A window brush needs a rinse that falls on the glass just outside its bristles. Design the part that spreads the water. Datum: centre of the block's flat back, z up.

- The block is 279 x 76 mm; its near side is at y -38.
- A 103 x 32 mm plate, centred, clamps the part to the block with 4.8 mm screws at x ±39, y 0.
- Keep clear of 11 mm jet collars at x ±65 and ±113, y -8.3.
- Bristle tips are at z -67 and reach y -51. The streams must pass outside them, and nothing beside the block may stick out further.
- Supply: a push-fit port for 8 mm tube, 17 mm deep and 15 mm across, coming down from above. A knob reaches y -27.
- 2 L/min, up to 4 bar, over a width of at least 220 mm.
- Users must be able to rod out grit. Soft TPU plugs, with a shank 6.6 mm across and 8 mm long under an 8.5 mm head, are there to shut 6.2 mm openings and can be prised out.
- 6,000 a year.

A straight tube open at both ends can be rodded, and one moulding has no seam to leak. In use a soft plug shuts each end; its shank reaches in to x ±127, clear of the last outlets at ±124.7. It is PA6-GF30, 270 mm long. Two side cores form the bore, tapering from 6.2 mm at the ends to 3.8 mm in the middle, where they rest on the pin that forms the inlet. They are slender, so the wall must be checked on first shots. At the ends it is 1.4 mm: 0.4 × 3.1 / 1.4 = 0.9 MPa.

Thirty 0.7 mm outlets, drilled at 8.6 mm pitch, span 249 mm. Aimed out 35 degrees from y -43.5, a straight stream is at y -89 by the bristle tips, 38 mm clear. The tube's outer face stays at y -48.5.

A 2.5 mm tab, 114 mm wide, goes under the plate and stops 2.5 mm short of the jet collars. The inlet is a 17.5 mm stem, 7.9 mm at its tip, on a braced foot with a radius at the root.

The model, in FreeCAD:

```python
"""Rinse bar."""

from math import radians, tan
import FreeCAD as App
import Part
from FreeCAD import Vector

DRAFT, PIN_DRAFT = 1, 0.55
SCREW_X, SCREW_D = 39, 4.8
INSERT = 17
BAR_L, BAR_W, BAR_H, BAR_Y = 270, 10, 9, -43.5
FLANGE_T, FLANGE_BACK, TAB_L, TAB_BACK = 2.5, -24, 114, 32
SLOT_X, SLOT_Y, SLOT_L, SLOT_W = 117, -31, 22, 4
BRACE_FOOT, BRACE_TOP, BRACE_H, BRACE_GAP = 22, 10.5, 10.5, 4
STEM_L, STEM_TIP_D, STEM_ROOT_R, STEM_BORE = INSERT + 0.5, 7.9, 0.7, 4.6  # 8 mm at the seal of its push-fit port
BORE_END_D, BORE_MID_D = 6.2, 3.8
OUTLETS, OUTLET_PITCH = 30, 8.6
OUTLET_D, OUTLET_LEAN = 0.7, 35  # degrees outward from straight down, so that the streams pass outside the bristles even when these are pressed 12 mm shorter and splay
BORE_Z, BRACE_Z = FLANGE_T - BAR_H / 2, FLANGE_T + BRACE_H
SCREWS = [(-SCREW_X, 0), (SCREW_X, 0)]
UP = Vector(0, 0, 1)


def join_arcs(arcs):
    """Closed wire of the arcs, in order, with straight lines between them"""
    edges = []
    for arc, following in zip(arcs, arcs[1:] + arcs[:1]):
        edges += [arc, Part.makeLine(arc.Vertexes[-1].Point, following.Vertexes[0].Point)]
    return Part.Wire(edges)


def rounded_rectangle(centre, length, width, radius):
    x, y = length / 2 - radius, width / 2 - radius
    corners = [(x, y), (-x, y), (-x, -y), (x, -y)]
    return join_arcs([
        Part.makeCircle(radius, centre + Vector(cx, cy, 0), UP, 90 * i, 90 * i + 90)
        for i, (cx, cy) in enumerate(corners)
    ])


def rectangle(length, width, z):
    """Rectangle around the inlet's axis"""
    x, y = length / 2, width / 2
    return Part.makePolygon([
        Vector(-x, BAR_Y - y, z),
        Vector(x, BAR_Y - y, z),
        Vector(x, BAR_Y + y, z),
        Vector(-x, BAR_Y + y, z),
        Vector(-x, BAR_Y - y, z),
    ])


def circles_at(shape, z):
    return [e for e in shape.Edges if isinstance(e.Curve, Part.Circle) and abs(e.CenterOfMass.z - z) < 0.001]


def bar_core(side):
    """One half of the rinse bar's bore, from the inlet to an end"""
    return Part.makeCone(BORE_MID_D / 2, BORE_END_D / 2, BAR_L / 2, Vector(0, BAR_Y, BORE_Z), Vector(side, 0, 0))


def make_rinse_bar_blank():
    """Tube, flange, tab and braced inlet as moulded, in one piece; z = 0 is the block's back."""
    lean, stem_lean = BAR_H / 2 * tan(radians(DRAFT)), STEM_L * tan(radians(PIN_DRAFT))
    outline = [
        (-BAR_L / 2, BAR_Y),
        (BAR_L / 2, BAR_Y),
        (BAR_L / 2, FLANGE_BACK),
        (TAB_L / 2, FLANGE_BACK),
        (TAB_L / 2, TAB_BACK),
        (-TAB_L / 2, TAB_BACK),
        (-TAB_L / 2, FLANGE_BACK),
        (-BAR_L / 2, FLANGE_BACK),
        (-BAR_L / 2, BAR_Y),
    ]
    flange = Part.Face(Part.makePolygon([Vector(x, y, 0) for x, y in outline])).extrude(UP * FLANGE_T)
    corners = [e for e in flange.Edges if e.BoundBox.ZLength > 1 and e.BoundBox.YMin > BAR_Y + 1]
    flange = flange.makeFillet(5, corners)
    slot_end = (SLOT_L - SLOT_W) / 2
    for x in (-SLOT_X, SLOT_X):
        slot = join_arcs([
            Part.makeCircle(SLOT_W / 2, Vector(x + slot_end, SLOT_Y, -1), UP, -90, 90),
            Part.makeCircle(SLOT_W / 2, Vector(x - slot_end, SLOT_Y, -1), UP, 90, 270),
        ])
        flange = flange.cut(Part.Face(slot).extrude(UP * (FLANGE_T + 2)))
    for x, y in SCREWS:
        flange = flange.cut(Part.makeCylinder(SCREW_D / 2 + 0.2, FLANGE_T + 2, Vector(x, y, -1)))

    # profile in x and y, then turned to run along the bar
    rounded = rounded_rectangle(Vector(0, 0, 0), BAR_W, BAR_H, BAR_H / 2 - 0.01)
    upper = Part.makePolygon([
        Vector(-BAR_W / 2, 0, 0),
        Vector(BAR_W / 2, 0, 0),
        Vector(BAR_W / 2 - lean, BAR_H / 2, 0),
        Vector(lean - BAR_W / 2, BAR_H / 2, 0),
        Vector(-BAR_W / 2, 0, 0),
    ])
    tube = Part.Face(rounded).extrude(UP * BAR_L).fuse(Part.Face(upper).extrude(UP * BAR_L)).removeSplitter()
    tube.Placement = App.Placement(Vector(-BAR_L / 2, BAR_Y, BORE_Z), App.Rotation(Vector(1, 1, 1), 120))

    brace = Part.makeLoft(
        [
            rectangle(BRACE_FOOT, BAR_W - 2 * lean, FLANGE_T),
            rectangle(BRACE_TOP, BAR_W - 5 * lean, BRACE_Z),
        ],
        True,
    )
    gap_lean = BRACE_H * tan(radians(DRAFT))
    gap_foot = Vector((BRACE_FOOT + BRACE_TOP) / 2, BAR_Y, FLANGE_T)
    gap = Part.makeLoft(
        [
            rounded_rectangle(gap_foot, BRACE_FOOT - 1, BRACE_GAP, 1),
            rounded_rectangle(
                gap_foot + UP * BRACE_H, BRACE_FOOT - 1 + 2 * gap_lean, BRACE_GAP + 2 * gap_lean, 1 + gap_lean
            ),
        ],
        True,
        True,
    )
    # stem for an 8 mm push-fit port
    stem = Part.makeCone(STEM_TIP_D / 2 + stem_lean, STEM_TIP_D / 2, STEM_L, Vector(0, BAR_Y, BRACE_Z), UP)
    stem_bore = Part.makeCone(
        BORE_MID_D / 2 + 0.1,
        STEM_BORE / 2,
        BRACE_Z + STEM_L - BORE_Z,
        Vector(0, BAR_Y, BORE_Z),
        UP,
    )
    blank = flange.fuse(tube).removeSplitter().fuse(brace).removeSplitter()
    blank = blank.cut(gap).cut(gap.mirror(Vector(0, 0, 0), Vector(1, 0, 0)))
    blank = blank.fuse(stem).removeSplitter()
    blank = blank.makeFillet(STEM_ROOT_R, circles_at(blank, BRACE_Z))
    blank = blank.makeChamfer(0.5, circles_at(blank, BRACE_Z + STEM_L))
    return blank.cut(stem_bore).cut(bar_core(-1)).cut(bar_core(1))


def outlet_places():
    """On the bore's axis; each stream leaves along -z."""
    rotation = App.Rotation(Vector(1, 0, 0), -OUTLET_LEAN)
    return [
        App.Placement(Vector((i - (OUTLETS - 1) / 2) * OUTLET_PITCH, BAR_Y, BORE_Z), rotation)
        for i in range(OUTLETS)
    ]


outlet = Part.makeCylinder(OUTLET_D / 2, BAR_W, Vector(0, 0, 0), Vector(0, 0, -1))
outlets = [outlet.transformed(place.toMatrix()) for place in outlet_places()]

result = make_rinse_bar_blank().cut(outlets).removeSplitter()
Part.show(result)
```
